A two-lens camera must stand ahead of an instrument box on a boat's roof. Datum: the box's front wall, midway between two M4 bolt holes that are 60 mm apart on a level line.

- The wall leans out 3° toward the top. A rubber seal, 0.8 mm when squeezed, lies between it and the bracket.
- The camera's yoke needs a level seat 25 mm above the datum, with two M4 holes 44 mm apart, 91 mm ahead of the wall.
- The tilt axis is 34 mm above that seat, over the holes. Tilted fully down, the lens rims reach 35.5 mm below the axis at 23 mm ahead of it.
- A cable gland on the wall begins 60 mm to starboard. The roof is 48 mm below the datum.
- Camera and yoke weigh 0.35 kg; allow three times that in waves.
- Sun, rain, spray. Ten a year.

The load is only 10 N, so shape and weather decide. I print a hollow box arm in ASA, which keeps its strength in sunlight, with 4 mm walls.

The arm is 116 mm wide, which clears the gland by 2 mm, and 50 mm high. Its back leans 3° with the wall, so the seal is squeezed evenly. The level top is the yoke's seat. It ends 15 mm ahead of the tilt axis: the lens rims then dip past its edge with about 3 mm to spare. The lower front edge is bevelled.

At 91 mm the load makes 0.9 N m. The bolts sit 25 mm above the arm's lower edge, so together they pull 37 N, which the wall and M4 bolts bear easily.

The underside is open. Nuts can be reached there, water runs out, and the part prints on its top without supports. Only 23 mm stay free between arm and roof, too little for a hand, so yoke and arm are bolted on before the box goes onto the roof.

The part in CadQuery (millimetres):

```python
"""Camera bracket, open underneath. X points ahead, Y to port, Z up. The origin is the middle of the box's underside, 136.2 behind and 48 below the brief's datum."""

from math import cos, radians, sin, tan
import cadquery as cq

ROOF_Z = 613
CLEAR = {3: 3.4, 4: 4.5, 5: 5.5, 6: 6.6, 8: 8.5, 12: 12.5, 16: 16.5}
DRAFT = 3  # degrees
RIM_Z = 120  # where box and lid meet
TOP_X = 588
TOP = (280, 220)  # at the rim
SEAL_GAP = 0.8
BRACKET_X1 = 830
BRACKET_W = 116
BRACKET_Z0 = 636
BRACKET_Z1 = 686
BRACKET_WALL = 4
BRACKET_NOSE = 14  # bevel under the camera
BRACKET_BOLT_Y = 30
BRACKET_BOLT_Z = (BRACKET_Z0 + BRACKET_Z1) / 2
TILT_X = 815
YOKE_BOLT_Y = 22
SIDES = (-1, 1)


def wall_out(size, side, height):
    """Distance from a box's middle to the outside of its wall."""
    return size[side % 180 != 0] / 2 - (RIM_Z - height) * tan(radians(DRAFT))


z0, z1, x1, t = BRACKET_Z0 - ROOF_Z, BRACKET_Z1 - ROOF_Z, BRACKET_X1 - TOP_X, BRACKET_WALL
back0, back1 = (wall_out(TOP, 0, z) + SEAL_GAP for z in (z0, z1))

bracket = (
    cq.Workplane("XZ")
    .polyline([(back0, z0), (x1, z0), (x1, z1), (back1, z1)])
    .close()
    .extrude(BRACKET_W / 2, both=True)
    .faces(">X")
    .edges("|Z")
    .chamfer(3)
)

inside = t / cos(radians(DRAFT))
cavity = (
    cq.Workplane("XZ")
    .polyline([
        (back0 + inside, z0),
        (x1 - t, z0),
        (x1 - t, z1 - t),
        (wall_out(TOP, 0, z1 - t) + SEAL_GAP + inside, z1 - t),
    ])
    .close()
    .extrude(BRACKET_W / 2 - t, both=True)
)

nose = (
    cq.Workplane("XY")
    .box(BRACKET_NOSE, BRACKET_W, BRACKET_NOSE)
    .rotate((0, 0, 0), (0, 1, 0), 45)
    .translate((x1, 0, z0))
)

yoke_holes = (
    cq.Workplane("XY", origin=(TILT_X - TOP_X, 0, z1))
    .pushPoints([(0, s * YOKE_BOLT_Y) for s in SIDES])
    .circle(CLEAR[4] / 2)
    .extrude(-(t + 1))
)

# On the outside of the box's wall, its Z pointing out
bolt_z = BRACKET_BOLT_Z - ROOF_Z
on_wall = cq.Plane(
    origin=(wall_out(TOP, 0, bolt_z), 0, bolt_z),
    xDir=(0, 1, 0),
    normal=(cos(radians(DRAFT)), 0, -sin(radians(DRAFT))),
)
wall_holes = (
    cq.Workplane(on_wall)
    .pushPoints([(s * BRACKET_BOLT_Y, 0) for s in SIDES])
    .circle(CLEAR[4] / 2)
    .extrude(SEAL_GAP + t + 1)
)

result = bracket.cut(cavity).cut(nose).cut(yoke_holes).cut(wall_holes)
```
